Behind the mast of a server lifter, the space between two side panels is open at the top. Hands must be kept out. Heights are from the top of the crossmember below, distances from the uprights' rear faces and the middle plane.

- The panels' inner faces are 240.9 mm from the middle plane at the uprights and close inward at 11°. Their tops are 143 mm high.
- The panels' tops end 69 mm back. From there a cut corner drops 12 mm, to 88 mm back, and below it the rear edges lean forward at 7.6°.
- A rear guard ends 82 mm high; above it, a 25 mm handle leaves along each panel's inner face.
- The crossmember has M5 threads 26 mm back, 180 mm to each side. Around them, keep clear of a stud that ends 155 mm out and screw heads that start 206 mm out.
- The rising mast passes just ahead of the uprights' rear faces.
- It comes off for service from above. 300 a year.

The cover is one piece of 2 mm DC01 sheet, laser-cut and folded. Every bend is straight, so 300 a year need no press tool.

The roof follows the panels' taper with a 1 mm gap on each side, its upper face 1 mm above their tops. At the rear it folds down over the cut corner and along the leaning edges, ending 1 mm above the guard. That band stops 195 mm out to pass the handles and, as a second face at an angle, stiffens the roof along its length.

Two legs, 30 mm wide, drop from the front edge to the crossmember and turn back into feet. Centred 180 mm out, the feet lie 10 mm from the stud and 11 mm from the screw heads. Each has a 5.5 mm hole for its M5 screw, so two screws free the whole cover once the guard is off. The legs stand 6 mm behind the uprights' rear faces and the roof's front edge 10 mm, out of the rising mast's way. It is powder-coated.

The model, in CadQuery:

```python
"""Bridge. z is the height above the floor, and x runs to the rear.
The crossmember's top is at z = 1550, the uprights' rear faces at x = 118 and the middle plane at y = 0."""

import cadquery as cq
from math import cos, radians, tan

SIDES = (-1, 1)  # near, far
CLEARANCE = {3: 3.4, 4: 4.5, 5: 5.5, 6: 6.6, 8: 9, 10: 11}  # holes for screws
THICK = 15  # plate of the crossmember
SEAM = 1
DECK_Z = 230
MAST_X = 60
OUTER_D = 116
STROKE, OVERRUN = 1155, 10
TIE = (90, 50)
BEAM_TOP = 220
BUFFER_H = 50
LEDGE_Y = 203
PANEL_T = 4
PANEL_Y = 245
PANEL_TOP = 1693
PANEL_FOOT = 400
SPLAY = 11
RAKE = 7.6
GUARD_Z = (1000, 1632)
BRIDGE_T, BRIDGE_X, BRIDGE_FOOT, BRIDGE_SCREW = 2, 124, 30, (144, 180)
MAST_REAR = MAST_X + OUTER_D / 2
TIE_Z = BEAM_TOP + BUFFER_H + STROKE
CROSS_Z = TIE_Z + TIE[1] + OVERRUN + BUFFER_H


def rake_x(z, lift=0):
    return PANEL_FOOT - (z - DECK_Z) * tan(radians(RAKE)) + lift / cos(radians(RAKE))


def panel_y(x, inset=0):
    return PANEL_Y - (x - MAST_REAR) * tan(radians(SPLAY)) - inset / cos(radians(SPLAY))


def fold(t, width, points):
    """Sheet t thick, centred on the XZ plane, bent at the corners of its outer line.
    The inside radius is t. The line of (x, z) points runs clockwise, seen from the near side."""
    outer = [cq.Vector(x, z) for x, z in points]
    ways = [(b - a).normalized() for a, b in zip(outer, outer[1:])]
    inward = [cq.Vector(w.y, -w.x) for w in ways]
    inner = [p + (u + v) * (t / (1 + u.dot(v)))
             for p, u, v in zip(outer, inward[:1] + inward, inward + inward[-1:])]
    sheet = (
        cq.Workplane("XZ")
        .polyline([(p.x, p.y) for p in outer + inner[::-1]])
        .close()
        .extrude(width / 2, both=True)
    )
    for line, radius in ((outer, 2 * t), (inner, t)):
        for p in line[1:-1]:
            sheet = sheet.edges(cq.selectors.NearestToPointSelector((p.x, 0, p.y))).fillet(radius)
    return sheet


top, corner, foot, (screw, leg_y) = PANEL_TOP + 1, 12, BRIDGE_FOOT, BRIDGE_SCREW
rear, seat, band = rake_x(top) - 1.5 * corner, CROSS_Z + THICK, LEDGE_Y - 8
edge = [(rake_x(z, BRIDGE_T), z) for z in (top - corner, GUARD_Z[1] + SEAM)]

# the roof starts where the bends of the legs end
roof = [(x, panel_y(x, PANEL_T + SEAM)) for x in (rear - 12, BRIDGE_X + 2 * BRIDGE_T)]
bridge = (
    cq.Workplane("XY", origin=(0, 0, top))
    .polyline(roof + [(x, -y) for x, y in roof[::-1]])
    .close()
    .extrude(-BRIDGE_T)
)

# rear band, down between the panels along their raked edges
bridge = bridge.union(fold(BRIDGE_T, 2 * band, [(rear - 12, top), (rear, top)] + edge))

# legs with their feet
leg = fold(BRIDGE_T, foot, [(screw + 10, seat), (BRIDGE_X, seat), (BRIDGE_X, top), (screw + 10, top)])
for s in SIDES:
    bridge = bridge.union(leg.translate((0, s * leg_y, 0)))

# screw holes in the feet
holes = (
    cq.Workplane("XY", origin=(0, 0, seat))
    .pushPoints([(screw, s * leg_y) for s in SIDES])
    .circle(CLEARANCE[5] / 2)
    .extrude(BRIDGE_T)
)
result = bridge.cut(holes)
```
